- The tip body of a small bending manipulator: six elastic tubes carry it, and it carries two gripper jaws.
- Datum: its axis and rear face; angles from the top.
- Tubes: 0.6 mm diameter, parallel to the axis on a 3.6 mm radius, at 15°, 105°, 135°, 225°, 255° and 345°. Each is fixed here and brings up to 9 N.
- The tubes at 15°, 135°, 225° and 345° each carry a cord that must run straight ahead to the jaws.
- Jaws: two hubs side by side on a 1 mm cross pin, 6.4 mm wide together, 3.49 mm in radius. The pin lies 0.47 mm above the axis. Each jaw swings 90° both ways.
- Cord pull on the pin: 17 N rearward.
- Everything must pass a 12 mm port.
- A damaged tube should be replaceable.
- 5 a year, dry.

Small, intricate and needed five times a year, the platform is printed in resin, standing on its rear face. It is a 9 mm cylinder with a round nose, cut by a fork.

Each tube is glued in an open groove, 0.75 mm wide and 4.2 mm long. An open groove washes clean after printing, and hot air can free one tube. A 1.3 mm well halfway keys the glue. Over π x 0.6 x 4.2 = 7.9 mm², 9 N is about 1 MPa.

The fork is 6.8 mm wide and starts where the grooves end. The four cords therefore come out straight into it, while the other two tubes end at the foot of the cheeks. The pin lies 8 mm from the rear face, which leaves 0.3 mm between hubs and fork floor.

The cheeks are 1.1 mm thick at the pin: 17 / 2 / 1.1 gives 8 MPa. The pin's hole is drilled through both in one pass, so that it is in line.

CAD program (OpenSCAD, mm):

```openscad
// Platform. Z runs forward along its axis from the rear face, and +Y is the top; the legs are the tubes.

$fn = 96;
eps = 0.001;

LEAD_IN = 0.3;
PAIR_ANGLES = [0, 120, 240];
SEATS = [for (angle = PAIR_ANGLES) for (side = [-1, 1]) [angle, side]];
TIP_RADIUS = 3.6;
TIP_SPREAD = 15;
FORK_ANGLE = 60;                    // turns the legs' pattern, so that the fork opens toward the two at the top
TIP_D = 9;
SOCKET_LONG = 4.2;
PIVOT_Z = 8;
FORK_WIDE = 6.8;
FORK_BLEND = 0.4;
GROOVE_WIDE = 0.75;
WELL_D = 1.3;                       // a well in the groove keys the epoxy
WELL_Z = 2.2;
PIN_HOLE = 1.03;
CORD_LEGS = [1, 2, 4, 5];           // the four legs that carry a cord

// A place across the axis, at an angle from the top (+Y) toward -X.
function round_axis(radius, angle) = [-radius * sin(angle), radius * cos(angle)];

// Centre of a leg's groove: the six lie in pairs, 15 degrees to each side of 0, 120 and 240.
function tip_socket(seat) =
    round_axis(TIP_RADIUS, seat[0] + seat[1] * (60 - TIP_SPREAD) - FORK_ANGLE);

INNER_LEG = tip_socket(SEATS[CORD_LEGS[0]]);
OUTER_LEG = tip_socket(SEATS[CORD_LEGS[len(CORD_LEGS) - 1]]);
PIVOT_Y = (INNER_LEG.y + OUTER_LEG.y) / 2;

module platform_section() {
    steps = $fn / 4;
    polygon(concat(
        [[0, 0], [TIP_D / 2 - LEAD_IN, 0], [TIP_D / 2, LEAD_IN]],
        [for (i = [0:steps])
            [TIP_D / 2 * cos(90 * i / steps), PIVOT_Z + TIP_D / 2 * sin(90 * i / steps)]]
    ));
}

module fork() {
    rotate([90, 0, 0])
        linear_extrude(2 * TIP_D, center = true)
            translate([-FORK_WIDE / 2, SOCKET_LONG])
                offset(r = FORK_BLEND) offset(delta = -FORK_BLEND)
                    square([FORK_WIDE, 2 * TIP_D]);
}

// an open groove for each leg
module groove(seat) {
    translate([0, 0, -eps])
        linear_extrude(SOCKET_LONG + 2 * eps)
            hull()
                for (reach = [1, 1.5])
                    translate(tip_socket(seat) * reach) circle(d = GROOVE_WIDE);
}

module well(seat) {
    tip = tip_socket(seat);
    translate([tip.x, tip.y, WELL_Z]) sphere(d = WELL_D);
}

module platform() {
    difference() {
        rotate_extrude() platform_section();
        fork();
        for (s = SEATS) {
            groove(s);
            well(s);
        }
        translate([0, PIVOT_Y, PIVOT_Z])
            rotate([0, 90, 0])
                cylinder(h = 2 * TIP_D, d = PIN_HOLE, center = true);
    }
}

platform();
```
